When a battery drawer shuts, its plug finds a fixed socket by itself. This bracket holds the socket under a horizontal sheet-metal tray.

Datum: the centre of the plug's face at home; the plug travels backward into the socket. The tray's underside is 12.2 mm above. The socket's body is 68 mm wide and 16 high, and reaches 34 mm back. Its two ears end 8 mm behind the datum and 56 mm out on each side. Each ear floats 2.5 mm every way on a flanged bush, held by an M3 screw 47 mm from the centre line, level with the datum. The bracket must back the ears and never touch the floating body.

Two M4 screws come down through the tray, 28 mm back and 47 mm each side. Take 100 N for the plug's push. 100 a year.

The push goes straight back, so each ear needs metal behind it, joined to the tray above. An angle folded once from 3.04 mm S235 does that: a leg down behind the ears and a flange under the tray, 112 mm wide, as the ears are.

The body gets in the way. When it floats up, its top is 10.5 mm above the datum, while the flange's underside is at 9.1. So a window 76 mm wide is cut through both leg and flange, back to 38 mm. The floating body needs 73 mm, which leaves 1.5 mm at each side. A 16 mm strip behind the window ties the two halves together.

Each remaining leg is 18 mm wide and ends 10.5 mm below the datum, so it backs its ear even at full float. The push of 100 N bends the legs with about 20 MPa. M3 and M4 threads are tapped in the sheet. It is laser-cut, folded and zinc-plated.

CAD program (CadQuery, mm):

```python
"""Socket bracket."""

import cadquery as cq

T3 = 3.04
T6 = 6.35
T13 = 12.7
FLOOR_Z = 36
FLOOR_T = T13
BRIDGE_Z = 247
BRIDGE_TOP = BRIDGE_Z + T6
BATTERY = (165, 197, 170)
DRAWER_GAP = 2.4
FLOOR_TOP = FLOOR_Z + FLOOR_T
DRAWER_Z = FLOOR_TOP + DRAWER_GAP
DRAWER_TOP = DRAWER_Z + T3
BATTERY_TOP = DRAWER_TOP + BATTERY[2]
CLAMP_Z = BATTERY_TOP + 7
PLUG = (32, 68, 14)
SOCKET_GAP = 2
SOCKET_H = 16
SOCKET_EAR = (6, 56)
FLOAT_Y = 47
FLOAT = 2.5
SOCKET_BRACKET_END, SOCKET_BRACKET_SCREW = -54, -28
POLE_Z = CLAMP_Z + T3 + PLUG[2] / 2
SIDES = (-1, 1)
BEND_R = 3.2

SOCKET_BRACKET_HOLES = [(SOCKET_BRACKET_SCREW, s * FLOAT_Y) for s in SIDES]
EAR_BACK, FLOAT_HOLES = -SOCKET_GAP - SOCKET_EAR[0], [(s * FLOAT_Y, 0) for s in SIDES]

top = BRIDGE_TOP - POLE_Z
bottom = -SOCKET_H / 2 - FLOAT

# The bent sheet
bracket = (
    cq.Workplane("XZ")
    .polyline([
        (EAR_BACK, bottom),
        (EAR_BACK, top),
        (SOCKET_BRACKET_END, top),
        (SOCKET_BRACKET_END, top - T3),
        (EAR_BACK - T3, top - T3),
        (EAR_BACK - T3, bottom),
    ])
    .close()
    .extrude(SOCKET_EAR[1], both=True)
    .edges("|Y and >X and >Z")
    .fillet(BEND_R + T3)
    .edges(cq.selectors.NearestToPointSelector((EAR_BACK - T3, 0, top - T3)))
    .fillet(BEND_R)
)

# The window for the plug
window = (
    cq.Workplane("XY")
    .rect(2 * (SOCKET_GAP + PLUG[0] + 4), PLUG[1] + 2 * FLOAT + 3)
    .extrude(2 * top, both=True)
    .edges("|Z")
    .fillet(3)
)

# Through holes in the ears and in the top flange
float_holes = cq.Workplane("YZ").pushPoints(FLOAT_HOLES).circle(3 / 2).extrude(SOCKET_BRACKET_END)
screw_holes = cq.Workplane("XY").pushPoints(SOCKET_BRACKET_HOLES).circle(4 / 2).extrude(2 * top)

result = bracket.cut(window).cut(float_holes).cut(screw_holes)
```
